Inside a mobile robot's base, cables run lengthwise over two drive motors that rise and fall 10 mm on their suspension. Something has to keep the cables up and give the fitters a place to tie them.

- It spans two upright steel plates whose inner faces are 588 mm apart.
- One is needed ahead of the motors and one behind, 80 mm from the wheel axle.
- Each motor is 80 mm wide. Its sockets reach 160 mm above the floor at the top of the travel.
- The cables must lie above that height. Frame bars and covers begin at 214 mm.
- A fitter may lean on the middle with 100 N.
- 400 pieces a year, for a dry indoor machine.

A round bar suits cable ties, because it has no edge to cut them or the cables. I saw 10 mm S235 bar to 588 mm and weld it between the plates, with its axis 165 mm above the floor. Its top is then at 170 mm, 10 mm above the highest socket.

The leaning hand sets the diameter. Taken as simply supported, the bar sees 100 x 588 / 4 = 14,700 N mm, and 14,700 / 98 mm³ = 150 MPa, under the steel's 235. An 8 mm bar would see 292 MPa, over that limit. The bar needs no holes, since ties go on anywhere along it. It is powder coated with the frame.

CAD program (CadQuery, mm):

```python
"""Cable rail. The harness is tied to it, between and beside the wheel motors, which rise and fall.

Drawn along z, with its middle at the origin; in the base it lies level, from plate to plate.
"""

import cadquery as cq

WEB_X = 294
CABLE_RAIL_D = 10

rail = cq.Workplane("XY").circle(CABLE_RAIL_D / 2).extrude(WEB_X, both=True)

result = rail
```
